- Carries a headlamp and its metal bezel behind a round hole in a 3 mm plastic front panel.
- Datum: the lamp's axis where it meets the panel's outer face; depths are measured back from there.
- Panel: 96 mm hole, cut straight back along the robot. The lamp's axis is square to the panel and leans about 14° outward from the hole's. The panel's inner face bows back by 2 to 3 mm within 55 mm either side of the axis. No screws may show in it.
- Bezel: 93 mm body that enters from the front and ends at 20 mm depth, with three M4 threads on an 82 mm circle.
- Lamp: 57 mm body that enters from behind. Its flange, 94 mm across, has its front at 23 mm depth and matching screw holes.
- Lamp mass 130 g and bezel mass 210 g, with road shock. Rain may reach the front.
- Quantity: 50 a year.

Bezel and lamp leave a 3 mm space between them, from 20 to 23 mm depth. I fill it with the floor of a cup, so the same three screws clamp lamp, seat and bezel together. The floor has a 59 mm bore for the lamp's body and 4.5 mm clearance holes on the 82 mm circle.

The cup's bore is 94 mm, 0.5 mm clear of the bezel all round. Its outside is 110 mm, which leaves a ring 8 mm wide. 7 mm of it lies behind the panel for bonding at top and bottom, but only about 4 mm on the outer side, because the hole runs at a slant to the cup. That ring has to follow the bow of the panel, so its front is cut to the inner surface with 0.1 mm for adhesive.

A turned ring would meet the panel at only two places. Printing in PA12 gives the curved edge without a tool, and the plastic is strong enough: lamp and bezel weigh 340 g together, so a shock of 20 times gravity pulls with 67 N. That is under 0.1 MPa both in the floor, where it joins the ring (890 mm²), and in the bond (2000 mm²).

CAD program (build123d, mm):

```python
"""Left lamp seat, drawn in its place on the robot: x to the robot's left, y to its rear, z up from the ground.
The brief's datum is the point of the panel's outer face at x = LAMP_X, z = LAMP_Z."""

import functools
import math
from build123d import *

WALL = 3
BOND = 0.1
RECESS_X = 268
LOCKER_ROWS = [(258, 40, -335, 300, 0), (258, 95, -378, 350, 0), (280, 150, -408, 400, 0), (322, 207, -436, 450, 0), (350, 260, -450, 490, 0),
               (385, 294, -460, 522, 0), (406, 305, -465, 536, 0), (416, 308, -467, 539, 0), (424, 310, -468, 541, 1), (432, 311, -469, 543, 1),
               (446, 312, -471, 546, 1), (505, 315, -476, 551, 1), (640, 313, -476, 546, 1), (800, 308, -466, 526, 1), (920, 302, -453, 505, 1),
               (975, 296, -444, 492, 1), (1014, 288, -434, 481, 0.5), (1058, 266, -412, 464, 0), (1086, 205, -358, 420, 0), (1097, 100, -270, 330, 0),
               (1098, 30, -200, 250, 0)]
LAMP_X = 150
LAMP_Z = 578
LAMP_PCD = 82


def rods(d, low, high, spots=((0, 0),), plane=Plane.XY):
    """Round bars square to a plane, between two depths."""
    return [Solid.make_cylinder(d / 2, high - low, Plane(plane.from_local_coords((*s, low)), plane.x_dir, plane.z_dir)) for s in spots]


def cut(shapes):
    add(shapes, mode=Mode.SUBTRACT)


def keep(shape):
    add(shape, mode=Mode.INTERSECT)


def circle_of(count, d, start=0):
    return [(d / 2 * math.cos(math.radians(start + 360 * k / count)), d / 2 * math.sin(math.radians(start + 360 * k / count))) for k in range(count)]


def contour(profile):
    """Radius and height of each corner of a turned section, from (diameter, height) or (diameter, height, chamfer)."""
    points, out = [Vector(p[0] / 2, p[1]) for p in profile], []
    for k, p in enumerate(profile):
        out += [points[k] + (points[(k + i) % len(points)] - points[k]).normalized() * p[2] for i in (-1, 1)] if len(p) > 2 else [points[k]]
    return [(p.X, p.Y) for p in out]


def turned(profile):
    with BuildPart() as part:
        with BuildSketch(Plane.XZ):
            Polygon(*contour(profile), align=None)
        revolve(axis=Axis.Z)
    return part.part


def blend(points, steps, closed):
    """Points on the smooth curve that a control polygon guides."""
    p = [points[-1], *points, *points[:2]] if closed else [points[0] * 2 - points[1], *points, points[-1] * 2 - points[-2]]
    spots = [(i, k / steps) for i in range(len(p) - 3) for k in range(steps)] + ([] if closed else [(len(p) - 4, 1)])
    return [(p[i] * (1 - t) ** 3 + p[i + 1] * (3 * t**3 - 6 * t * t + 4) + p[i + 2] * (3 * (t + t * t - t**3) + 1) + p[i + 3] * t**3) / 6 for i, t in spots]


def sculpted(halves, inset, steps):
    """A symmetric loft through smoothed half outlines, its surface moved inward by inset."""
    rings = [blend([Vector(-x, y, z) for x, y, z in h[:0:-1]] + [Vector(p) for p in h[:-1]], steps, True) for h in halves]
    grid = list(zip(*(blend(list(column), steps, False) for column in zip(*rings))))
    wires, n = [], len(grid[0])
    for j, ring in enumerate(grid):
        below, above = grid[max(j - 1, 0)], grid[min(j + 1, len(grid) - 1)]
        moved = [p - (ring[(i + 1) % n] - ring[i - 1]).cross(above[i] - below[i]).normalized() * inset for i, p in enumerate(ring)]
        if j in (0, len(grid) - 1):
            moved = [Vector(p.X, p.Y, moved[0].Z) for p in moved]
        wires.append(Wire([Edge.make_spline(moved, periodic=True, parameters=list(range(n + 1)))]))
    return Solid.make_loft(wires)


def locker_half(z, w, nose, tail, sunk):
    """Half an outline of the locker: bowed face, front pillar, side recess, rear pillar and tail."""
    k = w / 312
    front, y0, y1 = w - 18 * k, max(-358, nose + 94 * k), min(398, tail - 98 * k)
    recess = [(front, y0 + 14), (front, y0 + 24), (front + k, y0 + 50), (w - 6 * k, (y0 + y1) / 2 - 110), (w - 2 * k, (y0 + y1) / 2 + 70), (w, y1 - 85), (w, y1 - 56), (w, y1 - 44)]
    plan = [(0, nose), (90 * k, nose + 4 * k), (185 * k, nose + 26 * k), (253 * k, nose + 52 * k), (front - 6 * k, nose + 80 * k), (front, y0)]
    plan += [(x + (min(RECESS_X, x + 6) - x) * sunk, y) for x, y in recess]
    plan += [(w, y1), (w, y1 + 14 * k), (w, tail - 72 * k), (w - 32 * k, tail - 26 * k), (200 * k, tail - 10 * k), (100 * k, tail - k), (0, tail)]
    return [(x, y, z) for x, y in plan]


@functools.cache
def locker_body(inset=0):
    return sculpted([locker_half(*row) for row in LOCKER_ROWS], inset, 2)


def skin_at(start, way, inset=0):
    """Where a line from inside the locker meets its skin, and the outward normal there."""
    return max(locker_body(inset).find_intersection_points(Axis(start, way)), key=lambda hit: hit[0].dot(Vector(way)))


@functools.cache
def lamp_plane(side):
    point, normal = skin_at((side * LAMP_X, 0, LAMP_Z), (0, -1, 0))
    return Plane(point, (0, 0, 1), (normal.X, normal.Y, 0))


@functools.cache
def make_left_lamp_seat():
    with BuildPart() as seat:
        add(lamp_plane(1) * turned([(59, -23), (110, -23, 1), (110, 0), (94, 0), (94, -20), (59, -20)]))
        cut(rods(4.5, -24, -19, circle_of(3, LAMP_PCD), lamp_plane(1)))
        keep(locker_body(WALL + BOND))
    return seat.part


result = make_left_lamp_seat()
```
